Wires come up through the hollow axis of a robot joint and twist as it turns, up to a full turn each way. They must be tied down above the axis so that the twist never reaches their plug on the circuit board. The piece that holds the tie is wanted, 9,000 a year.

Datum: the joint's axis at the board's top face.

- The wire bundle stands on the axis, and the tie goes round it 16 mm up.
- The board, 1.6 mm thick, has an M3 nut 27 mm from the axis and a 2.2 mm hole 6 mm beside it, square to the radius, to the left of the nut as seen from the axis.
- A magnet ring 45 mm across turns round the axis up to 5.3 mm high. The tube inside it ends at 5.8 mm.
- The wires pull with up to 5 N along the axis.
- Live contacts are close by, and the ring is read magnetically.

The support has to reach over a turning ring from one screw, and be neither conductive nor magnetic. At 9,000 a year that means an injection moulding, in PA6.

A post 12.5 mm high stands on the nut's spot. Its side stays about 1 mm clear of the magnet ring. An arm 4.4 mm wide and 3 mm deep runs inward from its top, with its underside at 9.5 mm, 3.7 mm above the tube's end. A finger rises from the arm to 19 mm, so the tie at 16 mm has something to grip beside the bundle.

The 5 N act on the axis, 23.4 mm from the post: 117 N mm over 6.6 mm³ is 18 MPa.

One screw alone would let the arm swing, so a 2 mm peg on a web enters the second hole.

The mould parts at the arm's top. Post, web and arm narrow downward by 1° and the finger narrows upward, so it opens without slides.

The part in CadQuery (millimetres):

```python
"""Cable support. A post on the board with an arm over the cable tube; the bus is tied to its finger, so that no twist reaches the plug."""

import cadquery as cq

BOARD = 1.6
SUPPORT_AT = 27
SUPPORT_PEG = 6
SUPPORT_HEIGHT = 12.5
SUPPORT_FINGER = 6.5
SUPPORT_SPOT, PEG_SPOT = (-SUPPORT_AT, 0), (-SUPPORT_AT, -SUPPORT_PEG)


def up(z):
    return cq.Workplane("XY", origin=(0, 0, z))


post = up(SUPPORT_HEIGHT).center(*SUPPORT_SPOT).circle(3.6).extrude(-SUPPORT_HEIGHT, taper=1)
foot = (
    up(SUPPORT_HEIGHT)
    .center(-SUPPORT_AT, -(SUPPORT_PEG + 1.6) / 2)
    .rect(2.9, SUPPORT_PEG + 1.6)
    .extrude(-SUPPORT_HEIGHT, taper=1)
)
peg = up(0).center(*PEG_SPOT).circle(1).extrude(-BOARD)
arm = (
    up(SUPPORT_HEIGHT)
    .center(-2.4 - (SUPPORT_AT - 3.4) / 2, 0)
    .rect(SUPPORT_AT - 3.4, 4.4)
    .extrude(-3, taper=1)
)
finger = (
    up(SUPPORT_HEIGHT)
    .center(-3.9, 0)
    .placeSketch(cq.Sketch().rect(2.6, 4).vertices().fillet(0.8))
    .extrude(SUPPORT_FINGER, taper=1)
)
bore = cq.Workplane(obj=cq.Solid.makeCone(1.8, 1.6, SUPPORT_HEIGHT)).translate((*SUPPORT_SPOT, 0))

result = post.union(foot).union(peg).union(arm).union(finger).cut(bore)
```
